- Cushions the end of a dropper seatpost's downward stroke.
- It lies on the flat end of a fixed actuator (datum), 29 mm across, around an 8 mm piston rod that stands up from its centre.
- A 2 mm breathing hole opens in that face, centred 10.5 mm from the axis, and must stay open while the post is up.
- The moving part that lands on it is a flat face about 20 mm across with an 8.5 mm bore.
- Up to 1150 N rests on it when the rider sits on the lowered saddle with the valve open.
- It must stay in place on the rod when the post rises. Height is dear: no more than 5 mm.
- Grease and traces of oil; 20,000 a year.

A flat ring does the whole job, so I die-cut it from nitrile sheet, which stands oil and grease and needs no mould.

The bore is 7.7 mm on an 8 mm rod, so the ring grips and stays down when the post rises. The outside is 18 mm. That leaves 0.5 mm to the edge of the breathing hole while the ring is unloaded, and puts 1150 N on about 198 mm² of rubber, or 5.8 MPa.

I make it 3 mm thick, since every millimetre here lengthens the post. The band of rubber is just over 5 mm wide, more than its thickness, so it cuts cleanly. How far it squashes under a rider has to be tested.

The model, in FreeCAD:

```python
"""Bumper."""

import FreeCAD as App
import Part
from FreeCAD import Vector

BUMPER_D, BUMPER_BORE, BUMPER_T = 18, 7.7, 3

origin = Vector(0, 0, 0)
axis = Vector(1, 0, 0)

disc = Part.makeCylinder(BUMPER_D / 2, BUMPER_T, origin, axis)
bore = Part.makeCylinder(BUMPER_BORE / 2, BUMPER_T, origin, axis)

result = disc.cut(bore)
Part.show(result)
```
